A robot arm stands on a hollow cast foot whose underside needs a dust-tight cover, 500 a year. Measured from the foot's axis and underside, the foot has a recess 146 mm across and 3.5 mm deep, round an opening 124 mm across. An O-ring of 125 mm bore and 1.5 mm cord lies in a step 1.2 mm deeper than the recess floor. Four M3 threads, 6.5 mm deep, stand 90° apart on a 135 mm circle.

The foot is bolted flat to a steel table, so nothing may stand out below the underside. Inside, a self-adhesive cable-tie mount, 19 mm square, sticks to the cover 22 mm from the axis. The cover carries no load beyond the O-ring's squeeze and a light pull from the tied cable.

This is a flat lid, so I cut it from 3 mm 5052 sheet by laser and then drill and countersink it. No bend or turned step is needed, because the foot already holds the O-ring's step. The plain inner face squeezes the 1.5 mm cord to 1.2 mm.

At 3 mm in a 3.5 mm recess, the cover stays 0.5 mm clear of the table, and the foot alone sets how the arm stands. The disc is 145 mm across, which leaves 0.5 mm all round.

Four 3.4 mm holes on the 135 mm circle lie outside the O-ring, so the screws need no seals. Their countersinks are 7.3 mm wide, which sinks the heads 0.3 mm below the face. The middle stays closed and flat for the tie mount.

The part in build123d (millimetres):

```python
"""Foot cover. z = 0 is its outer face, 0.5 mm above the foot's underside; z points up into the foot."""

from collections import namedtuple
from math import cos, hypot, radians, sin
from build123d import *

CLEARANCE = {2.5: 2.9, 3: 3.4, 4: 4.5, 5: 5.5, 6: 6.6, 8: 9}
CAP_HEAD = {2: 3.8, 2.5: 4.5, 3: 5.5, 4: 7, 5: 8.5, 6: 10, 8: 13}
SUNK = 0.3  # countersunk heads lie this far under the face
COVER_R = 72.5
COVER = 3
COVER_SCREW_R = 67.5
UP = (0, 0, 1)


def polar(r, angle, z=0):
    return (r * cos(radians(angle)), r * sin(radians(angle)), z)


def angles(count, start=0):
    return [start + 360 * k / count for k in range(count)]


def circle_of(count, r, z, start=0):
    return [polar(r, a, z) for a in angles(count, start)]


def frame(origin, z, x=None):
    return Location(Plane(origin, x_dir=x, z_dir=z))


def chamfered(profile):
    """Corners (r, z); a third number breaks that corner."""
    points = []
    for k, (r, z, *size) in enumerate(profile):
        for other in (profile[k - 1], profile[(k + 1) % len(profile)]) if size else ():
            share = size[0] / hypot(other[0] - r, other[1] - z)
            points.append((r + (other[0] - r) * share, z + (other[1] - z) * share))
        if not size:
            points.append((r, z))
    return points


def section(profile):
    """The half section of a round piece, as a sketch to revolve."""
    return Face(Wire.make_polygon([(r, 0, z) for r, z in chamfered(profile)]))


def sleeve(inner, outer, low, high):
    return [(inner, low), (outer, low), (outer, high), (inner, high)]


Drilled = namedtuple("Drilled", "at along d depth tap pitch tap_depth sink ream bore", defaults=(0, 0, 0, 0, 0, None))


def passage(at, along, size, thickness, sunk=False, counterbore=0):
    """A clearance hole for a screw, plain, countersunk or counterbored."""
    return Drilled(at, along, CLEARANCE[size], thickness + 0.5, sink=sunk and round(2.24 * size + 2 * SUNK, 2), bore=counterbore and (CAP_HEAD[size] + 1, counterbore))


def drill(holes):
    """Cuts the holes from the part that is being built; each ends in the drill's point."""
    cutters = []
    for h in holes:
        r = h.d / 2
        if h.tap or h.ream:
            wide, deep = (h.tap / 2, h.tap_depth) if h.tap else (h.ream / 2, h.depth - 0.5)
            mouth = [(wide, -0.5), (wide, deep), (r, deep)]
        elif h.sink:
            mouth = [(h.sink / 2 + 1, -1), (r, h.sink / 2 - r)]
        elif h.bore:
            mouth = [(h.bore[0] / 2, -0.5), (h.bore[0] / 2, h.bore[1]), (r, h.bore[1])]
        else:
            mouth = [(r, -0.5)]
        cutter = Solid.revolve(section([(0, mouth[0][1]), *mouth, (r, h.depth), (0, h.depth + 0.6 * r)]), 360, Axis.Z)
        cutters.append(frame(h.at, h.along) * Rot(0, 0, 40) * cutter)
    add(cutters, mode=Mode.SUBTRACT)


def foot_cover_holes():
    return [passage(p, UP, 3, COVER, sunk=True) for p in circle_of(4, COVER_SCREW_R, 0, 30)]


profile = sleeve(0, COVER_R, 0, COVER)
holes = foot_cover_holes()

with BuildPart() as piece:
    revolve(section(profile), Axis.Z)
    if holes:
        drill(holes)

result = piece.part
```
